Design the piece that holds a micro gearmotor down on the circuit board of a small robot car. The motor lies flat on the board, 12 mm wide and 10 mm high. Behind its output face come a 9 mm open gearbox and a 15 mm can; a gap between two gearbox plates runs from 6.0 to 8.2 mm back. Also from the face, and to each side of the shaft line, the board has 2.2 mm holes at 8.0 mm back and 9.8 mm out, and 1.6 mm holes at 12.3 mm back and 8.3 mm out. On one side, which differs between left and right motor, another board hangs 5.5 mm up, starting 7.8 mm from the shaft line. The wheel, its middle 5.5 mm ahead of the face, pushes up with as much as 15 N; stall torque is 0.085 N·m. Any mould must do without slides; 6,000 a year.

The motor must not lift, twist or creep along its shaft. A saddle over its back does all three, moulded in ABS.

Its feet stop 0.2 mm above the board when the roof rests on the motor, so the screws clamp the motor and not the feet. Inside, the walls leave 0.05 mm a side at the top and open by 1° downward for the mould. A key 2.0 mm long drops 0.7 mm into the 2.2 mm gap between the gearbox plates and stops end movement.

When the wheel pushes up, the motor levers on its tail, and the two screws together hold 15 × 29.5/16 = 28 N. Stall adds 0.085/0.0196 = 4.3 N to one of them. M2 nuts press into hexagons, to stay put while the screws come from below. But a standard M2 nut may measure anything from 3.82 to 4.00 mm across. In a plain hexagon of 3.92 mm the smallest would sit 0.1 mm loose, and its screw could push it out. So the hexagons are 4.05 mm across, which lets the largest in, and have a crush rib on each flat, 3.75 mm from rib to opposite rib. The smallest nut still crushes them by 0.07 mm in all, the largest by 0.25 mm. The ribs' tops slope to lead the nut in.

The ears are 4.6 mm high and pass under the 5.5 mm board. The saddle is about 7.3 mm to each side at that height, which clears the board's edge. Being the same on both sides, one shape serves both motors. Two 1.5 mm pegs locate it, and the ends slope by 3° so that core and cavity can shut on each other.

The model, in build123d:

```python
"""Motor bracket. A saddle for the 10 x 12 section of an N20 motor, which runs along x.

The board's top lies on z = 0. The origin is under the shaft line, 12.5 mm behind the motor's output face, which looks toward +x.
MOTOR_X, BRACKET_X, EAR_X and the first figure of BRACKET_DOWEL count from the car's middle.
"""

from math import radians, tan
from build123d import *

UP = (Align.CENTER, Align.CENTER, Align.MIN)
DOWN = (Align.CENTER, Align.CENTER, Align.MAX)
SIDES = (1, -1)  # left, right
DRAFT = 1
M2_CLEAR = 2.2
NUT_AF = 4
DOWEL_HOLE = 1.6
DOWEL_L = 1.5
DOWEL_SLIP = 0.1
DOWEL_LEAD = 0.3
WHEEL_W = 7
TRACK = 78
HUB_NOSE = 0.8
MOTOR_W = 12
MOTOR_H = 10
GEARBOX_L = 9
FLAT_FROM = 1.2
PLATE_T, MIDDLE_PLATE = 0.8, 5.2
MOTOR_X = TRACK / 2 - WHEEL_W / 2 - HUB_NOSE - FLAT_FROM
BRACKET_X, BRACKET_L, BRACKET_WALL, BRACKET_PLAY, SHUT_OFF = 21, 21.4, 1.2, 0.1, 3
EAR_X, BRACKET_HOLE_Y, EAR_D, EAR_H, EAR_FLOOR = 25.5, 9.8, 7, 4.6, 2.2
BRACKET_GAP = 0.2  # under its feet, so that the screws draw the saddle down on the motor
KEY_W, KEY_DEEP = 4, 0.7  # drops between two gearbox plates
BRACKET_DOWEL, LUG_D, NUT_PLAY, NUT_GRIP, NUT_LEAD = (21.2, 8.3), 3.4, 0.05, 0.25, 0.6


def dowel(d, length=DOWEL_L):
    """A peg that stands on z = 0, with a lead-in."""
    with BuildPart(mode=Mode.PRIVATE) as peg:
        Cylinder(d / 2, length, align=UP)
        chamfer(peg.faces().sort_by(Axis.Z)[-1].edges(), DOWEL_LEAD)
    return peg.part


inside, lean = MOTOR_W / 2 + BRACKET_PLAY / 2, tan(radians(DRAFT))
holes = [(EAR_X - BRACKET_X, s * BRACKET_HOLE_Y) for s in SIDES]
lugs, peg = [(BRACKET_DOWEL[0] - BRACKET_X, s * BRACKET_DOWEL[1]) for s in SIDES], dowel(DOWEL_HOLE - DOWEL_SLIP, DOWEL_L + BRACKET_GAP)
key_from = MOTOR_X - GEARBOX_L + PLATE_T - BRACKET_X
key_to = MOTOR_X - MIDDLE_PLATE - PLATE_T - BRACKET_X
with BuildPart() as bracket:
    with BuildSketch(Plane.YZ) as saddle:
        Trapezoid(2 * (inside + MOTOR_H * lean + BRACKET_WALL), MOTOR_H + BRACKET_WALL, 90 - DRAFT, align=(Align.CENTER, Align.MIN))
        fillet(saddle.vertices().group_by(Axis.Y)[-1], BRACKET_WALL)
    extrude(amount=BRACKET_L / 2, both=True)
    with BuildSketch(Plane.XZ):
        Trapezoid(BRACKET_L, MOTOR_H + BRACKET_WALL, 90 - SHUT_OFF, align=(Align.CENTER, Align.MIN))
    extrude(amount=MOTOR_W, both=True, mode=Mode.INTERSECT)
    with BuildSketch():
        with Locations((EAR_X - BRACKET_X, 0)):
            SlotCenterToCenter(2 * BRACKET_HOLE_Y, EAR_D, rotation=90)
    extrude(amount=EAR_H, taper=DRAFT)
    with BuildSketch():
        with Locations(*lugs):
            Circle(LUG_D / 2)
    extrude(amount=EAR_FLOOR, taper=DRAFT)
    with BuildSketch(Plane.YZ):
        Trapezoid(2 * (inside + MOTOR_H * lean), MOTOR_H, 90 - DRAFT, align=(Align.CENTER, Align.MIN))
    extrude(amount=BRACKET_L, both=True, mode=Mode.SUBTRACT)
    with Locations(((key_from + key_to) / 2, 0, MOTOR_H)):
        Box(key_to - key_from - 2 * BRACKET_PLAY, KEY_W, KEY_DEEP, align=DOWN)
    with BuildSketch(Plane.XY.offset(EAR_FLOOR)) as pockets:
        with Locations(*holes):
            RegularPolygon((NUT_AF + NUT_PLAY) / 2, 6, major_radius=False)  # an ISO 4032 M2 nut is pressed in
        with Locations(*[flat @ 0.5 for flat in pockets.edges()]):
            Circle((NUT_PLAY + NUT_GRIP) / 2, mode=Mode.SUBTRACT)  # crush ribs, for nuts from 3.82 to 4 across
    extrude(amount=EAR_H - EAR_FLOOR - NUT_LEAD, mode=Mode.SUBTRACT)
    with BuildSketch(Plane.XY.offset(EAR_H - NUT_LEAD)):
        with Locations(*holes):
            RegularPolygon((NUT_AF + NUT_PLAY) / 2, 6, major_radius=False)
    extrude(amount=NUT_LEAD, taper=-20, mode=Mode.SUBTRACT)
    with Locations(*[(*p, EAR_H - NUT_LEAD) for p in holes]):
        Cone(NUT_AF / 2 - NUT_GRIP, NUT_AF / 2, NUT_LEAD, align=DOWN, mode=Mode.SUBTRACT)  # slopes the ribs' tops
    with Locations(*holes):
        Cylinder(M2_CLEAR / 2 + 0.1, EAR_FLOOR, align=UP, mode=Mode.SUBTRACT)
    split(bisect_by=Plane.XY.offset(BRACKET_GAP))
    with Locations(*[(*p, BRACKET_GAP) for p in lugs]):
        add(peg, rotation=(180, 0, 0))

result = bracket.part
```
